A wearer with poor grip has to find the free end of a wrist strap and peel it open with the other hand.

Requirements:
- Sewn under the end of a grey strap 1 mm thick and about 22 mm wide.
- The strap's hook layer, 1.5 mm thick, begins 3 mm in from that end. The tag's sewn edge must fit in this bare margin.
- Easy to see against grey and black cloth.
- Must not catch on a sleeve: no more than 8 mm may stand out.
- Peeled by hand several times a day.
- 300 a year.

To be found quickly, the tag is a bright blue ribbon. Ribbon 0.5 mm thick is thin enough to sew under the strap without a lump.

The piece is 11 mm wide and 8.3 mm long. Just under 3 mm goes beneath the strap, which fits the bare margin, so the tag never lies on the hooks. The remaining 5.5 mm or so stands out. That is enough to pinch or push with a fingertip, and short enough to pass under a sleeve. The sides slant by 1 mm. Laser cutting leaves a fused edge on synthetic ribbon, so it doesn't fray.

The model, in CadQuery:

```python
"""Pull tag. The strap lies on its upper face and ends at about y = 1; the sewn edge is at y = -1.8."""

import cadquery as cq

RIBBON = 0.5
TAG_PATTERN = [(6, 6.5), (7, -1.8), (18, -1.8), (17, 6.5)]
CORNER_RADIUS = 0.5

tag = (
    cq.Workplane("XY")
    .polyline(TAG_PATTERN)
    .close()
    .extrude(RIBBON)
    .edges("|Z")
    .fillet(CORNER_RADIUS)
)

result = tag
```
